This housing holds the driven end of a positioning table's ball screw and joins it to the motor. Measured back from its front face, it holds two 15 x 32 x 9 bearings from 3 mm, a 20 x 28 x 5 seal behind them, a lock nut at 30 to 40 (24 mm across flats, its socket 33 mm outside, set screw at 35) and a 32 mm coupling at 44 to 84 (clamp screws at 51 and 77), their screws in reach once assembled; a cover fits the front with M5 screws on 35 x 33, and a motor plate the back, at 85, with M5 on 45 x 26 and 4 mm dowels at ±23.5. The bed lies 28 mm below the axis, with M8 threads at 11, 41 and 71, ±36 across, and 6 mm dowels at 26 (+36) and 56 (-36), while a carriage passes 25 mm above the axis; thrust is 5.1 kN either way, or 8.5 kN in an overrun; 400 a year.

Everything lies on one axis, so I mill one block of 6061-T6 and bore the bearing and seal seats in one holding.

From the front, a 32 mm bore 21 deep takes the bearings, with 3 mm left for the cover's spigot and a shim. The 28 mm seal seat behind leaves a shoulder for the outer ring. A thrust of 8.5 kN on the ring from 29 to 31.4 mm gives about 75 MPa.

From the back, a chamber 38 wide and 56 deep passes the socket and the coupling. The body is 56 wide, leaving 9 mm at the sides, and 51 high, leaving 4 mm of roof and 2 mm under the carriage. A side window reaches the set screw and the first clamp screw; a notch in the top at the motor end reaches the second.

Feet 13 high take six M8 screws. At 15 N m, friction holds 0.15 x 6 x 9.4 = 8.5 kN, well over the 5.1 kN. In an overrun it is at its limit, and the two dowels back it up.

The part in build123d (millimetres):

```python
"""Fixed housing."""

import math
from build123d import *

PITCH = {4: 0.7, 5: 0.8, 6: 1, 8: 1.25}
TAP_DRILL = {4: 3.3, 5: 4.2, 6: 5, 8: 6.8}
CLEARANCE = {5: 5.5, 6: 6.6, 8: 9}
RUN_OUT = 3  # pitches drilled beyond a blind thread
DRILL_POINT = 140
REAM_STOCK = 0.2
EDGE = 0.5  # edge breaks and lead-ins
DOWEL_D = 6
MOTOR_DOWEL_D, MOTOR_DOWEL_L = 4, 16  # ISO 8734
GRIP, SLIP = 0.02, 0.03  # a dowel's hole is under size in the piece that keeps it, and over size in the piece that comes off
FLOOR_Z = 27
SCREW_Z = 55
BEARING_D = 32
BEARING_W = 9
HOUSING_L = 85
HOUSING_W = 88
HOUSING_BODY_W = 56
HOUSING_H = 51
HOUSING_FOOT = 13
HOUSING_HOLE_END, HOUSING_HOLE_PITCH, HOUSING_HOLE_SPAN = 11, 30, 72
NOTCH_L, NOTCH_W, NOTCH_R, NOTCH_DEPTH = 16, 36, 12, 19  # a key reaches the motor's clamp screw here
CHAMBER_D, CHAMBER_L = 38, 56
WINDOW_AT, WINDOW_L, WINDOW_H, WINDOW_R, WINDOW_DEPTH = (45, 8), 30, 16, 6, 19  # keys reach set screw and clamp screw from the far side
SEAL_D = 28
SEAL_ROOM = 6
COLLAR_WAY = 22
COVER_HOLES_Y = 35
COVER_HOLES_Z = 33
SPIGOT_L = 2.5
COVER_THREAD = 12
SHIM_T = 0.5
MOTOR_SCREWS_Y = 45
MOTOR_SCREWS_Z = 26
MOTOR_DOWEL_SPAN = 47
CENTRE_H = SCREW_Z - FLOOR_Z
BEARING_DEPTH = SPIGOT_L + SHIM_T + 2 * BEARING_W


def grid(a, b, at=(0, 0)):
    """The corners of a rectangle a x b."""
    return [(at[0] + i * a / 2, at[1] + j * b / 2) for i, j in ((-1, -1), (1, -1), (1, 1), (-1, 1))]


SIDES = (-1, 1)
HOUSING_POINTS = [(-HOUSING_HOLE_END - i * HOUSING_HOLE_PITCH, s * HOUSING_HOLE_SPAN / 2) for s in SIDES for i in range(3)]
HOUSING_DOWELS = [(-HOUSING_HOLE_END - (1 - s / 2) * HOUSING_HOLE_PITCH, s * HOUSING_HOLE_SPAN / 2) for s in SIDES]
COVER_POINTS = grid(COVER_HOLES_Y, COVER_HOLES_Z)
MOTOR_PLATE_POINTS = grid(MOTOR_SCREWS_Y, MOTOR_SCREWS_Z)
MOTOR_DOWELS = [(s * MOTOR_DOWEL_SPAN / 2, 0) for s in SIDES]
DOWN = (Align.CENTER, Align.CENTER, Align.MAX)
TURNED_OVER = Rot(180, 0, 0)


def top(z):
    return Plane.XY.offset(z)


def front(x, z=0):
    """Square to the screw, facing the floating end."""
    return Plane(origin=(x, 0, z), x_dir=(0, 1, 0), z_dir=(1, 0, 0))


def back(x, z=0):
    """Square to the screw, facing the motor end."""
    return Plane(origin=(x, 0, z), x_dir=(0, -1, 0), z_dir=(-1, 0, 0))


def flank(y):
    """The far side of a housing; its first axis points toward the motor."""
    return Plane(origin=(0, y, 0), x_dir=(-1, 0, 0), z_dir=(0, 1, 0))


def spots(plane, points=((0, 0),)):
    return [plane.location * Pos(*p) for p in points]


def bore(places, d, depth, lead_in=0.0):
    with Locations(*places):
        Cylinder(d / 2, depth, align=DOWN, mode=Mode.SUBTRACT)
        if lead_in:
            Cone(d / 2, d / 2 + lead_in, lead_in, align=DOWN, mode=Mode.SUBTRACT)


def point_length(d, angle=DRILL_POINT):
    return d / 2 / math.tan(math.radians(angle / 2))


def blind_hole(places, d, depth, point=DRILL_POINT, lead_in=0.0):
    bore(places, d, depth, lead_in)
    with Locations(*[p * Pos(0, 0, -depth) for p in places]):
        Cone(0, d / 2, point_length(d, point), align=DOWN, mode=Mode.SUBTRACT)


def drill_depth(m, thread):
    return thread + math.ceil(RUN_OUT * PITCH[m])


def tapped_hole(places, m, thread):
    blind_hole(places, TAP_DRILL[m], drill_depth(m, thread))
    bore(places, m, thread)


def dowel_pilot(d, depth):
    """The drill before the reamer, and its depth."""
    return round(d) - REAM_STOCK, depth + 1


def dowel_hole(places, d, depth):
    blind_hole(places, *dowel_pilot(d, depth))
    bore(places, d, depth, EDGE)


def pedestal_outline(foot_w, foot_h, body_w, height, drop=CENTRE_H):
    """A housing seen along the screw, about its axis: a body between two low feet, whose sole lies drop under the axis."""
    half = [(foot_w / 2, -drop), (foot_w / 2, foot_h - drop), (body_w / 2, foot_h - drop), (body_w / 2, height - drop)]
    return half + [(-y, z) for y, z in reversed(half)]


with BuildPart() as housing:
    with BuildSketch(front(0)):
        Polygon(*pedestal_outline(HOUSING_W, HOUSING_FOOT, HOUSING_BODY_W, HOUSING_H), align=None)
    extrude(amount=-HOUSING_L)
    bore(spots(front(0)), BEARING_D, BEARING_DEPTH, EDGE)  # H7 for the 7002 pair
    bore(spots(front(-BEARING_DEPTH)), SEAL_D, SEAL_ROOM, EDGE)
    bore(spots(front(0)), COLLAR_WAY, HOUSING_L)
    bore(spots(back(-HOUSING_L)), CHAMBER_D, CHAMBER_L, EDGE)
    with BuildSketch(top(HOUSING_H - CENTRE_H)):
        with Locations((-HOUSING_L, 0)):
            RectangleRounded(2 * NOTCH_L, NOTCH_W, NOTCH_R)
    extrude(amount=-NOTCH_DEPTH, mode=Mode.SUBTRACT)
    with BuildSketch(flank(HOUSING_BODY_W / 2)):
        with Locations(WINDOW_AT):
            RectangleRounded(WINDOW_L, WINDOW_H, WINDOW_R)
    extrude(amount=-WINDOW_DEPTH, mode=Mode.SUBTRACT)
    bore(spots(top(HOUSING_FOOT - CENTRE_H), HOUSING_POINTS), CLEARANCE[8], HOUSING_FOOT)
    bore([p * TURNED_OVER for p in spots(top(-CENTRE_H), HOUSING_DOWELS)], DOWEL_D + SLIP, HOUSING_FOOT, EDGE)
    tapped_hole(spots(front(0), COVER_POINTS) + spots(back(-HOUSING_L), MOTOR_PLATE_POINTS), 5, COVER_THREAD)
    dowel_hole(spots(back(-HOUSING_L), MOTOR_DOWELS), MOTOR_DOWEL_D - GRIP, MOTOR_DOWEL_L / 2 + 1)

result = housing.part
```
